- Carries the rotor of a small outrunner motor and centres its propeller. Torque goes from rotor to propeller by screws, not through the shaft.
- All heights in mm from the motor's mounting face, on its axis.
- Bearings: 1.5 mm bore, inner rings 2.4 mm outside, at z = 0 to 2 and 7.4 to 9.4. The shaft must slide in them.
- Rotor cap: 1.5 mm hole from z = 9.9 to 12, fitted permanently.
- Propeller: 1.55 mm bore from z = 12 to 17, not to be overtopped.
- Below the lower bearing: a 0.2 mm washer, then a DIN 6799 clip of size 1.2, 0.3 mm thick. Nothing may hang below z = -3.
- End play wanted: 0.1 mm.
- 45,000 rpm; 2.3 N upward in flight, knocks downward on landing.
- Yearly need: 12,000.

A 1.5 mm shaft at 45,000 rpm needs hard, true journals, so it is 420 stainless, hardened and ground to 1.49 mm to slide in the bearings.

Between the upper bearing and the cap there is 0.5 mm. I fill it with a collar 2.4 mm across, the size of the bearing's inner ring, so it never rubs the shield. The collar stops the cap at its height and takes landing knocks. Upsetting it in a header avoids turning the whole length down from thicker bar.

Above the collar a 1.56 mm knurl bites into the cap's 1.5 mm hole. In flight it has the 2.3 N of thrust to hold.

The clip's groove is 1.2 mm across and 0.4 mm wide, from z = -0.6 to -0.2. Collar and groove are on the same piece, so the press fit in the cap doesn't affect the 0.1 mm of play. The top ends at z = 16.5, half a millimetre inside the propeller, and both ends are chamfered.

CAD program (build123d, mm):

```python
"""Motor shaft."""

import functools
from build123d import *

TUBE_TOP = 9.4
RACE_D = 2.4
SHAFT_D, SHAFT_FROM, SHAFT_TO, KNURL_D, COLLAR_T = 1.5, -1.3, 16.5, 1.56, 0.5
JOURNAL_D = SHAFT_D - 0.01  # slides in the bearings
GROOVE_D = 1.2
GROOVE_W = 0.4
CLIP_T = 0.3
SHIM_T, END_PLAY = 0.2, 0.1  # the play lies between the shaft's own collar and groove
BELL_TOP = 12
BELL_UNDER = TUBE_TOP + COLLAR_T
LEAD_IN = 0.15


def spun(profile):
    """A solid of revolution about z through (radius, z)."""
    with BuildPart(mode=Mode.PRIVATE) as body:
        with BuildSketch(Plane.XZ):
            Polygon(*profile, align=None)
        revolve(axis=Axis.Z)
    return body.part


CLIP_Z = -SHIM_T - END_PLAY - CLIP_T
GROOVE_TOP = CLIP_Z + GROOVE_W
KNURL_TO = BELL_TOP - 0.1


@functools.cache
def make_motor_shaft():
    """Pressed into the bell from inside, up to its collar, which then runs on the upper bearing's inner ring."""
    r, groove, collar, knurl = JOURNAL_D / 2, GROOVE_D / 2, RACE_D / 2, KNURL_D / 2
    return spun([(0, SHAFT_FROM), (r - LEAD_IN, SHAFT_FROM), (r, SHAFT_FROM + LEAD_IN), (r, CLIP_Z), (groove, CLIP_Z), (groove, GROOVE_TOP), (r, GROOVE_TOP), (r, TUBE_TOP),
                 (collar, TUBE_TOP), (collar, BELL_UNDER), (knurl, BELL_UNDER), (knurl, KNURL_TO), (r, KNURL_TO), (r, SHAFT_TO - LEAD_IN), (r - LEAD_IN, SHAFT_TO), (0, SHAFT_TO)])


result = make_motor_shaft()
```
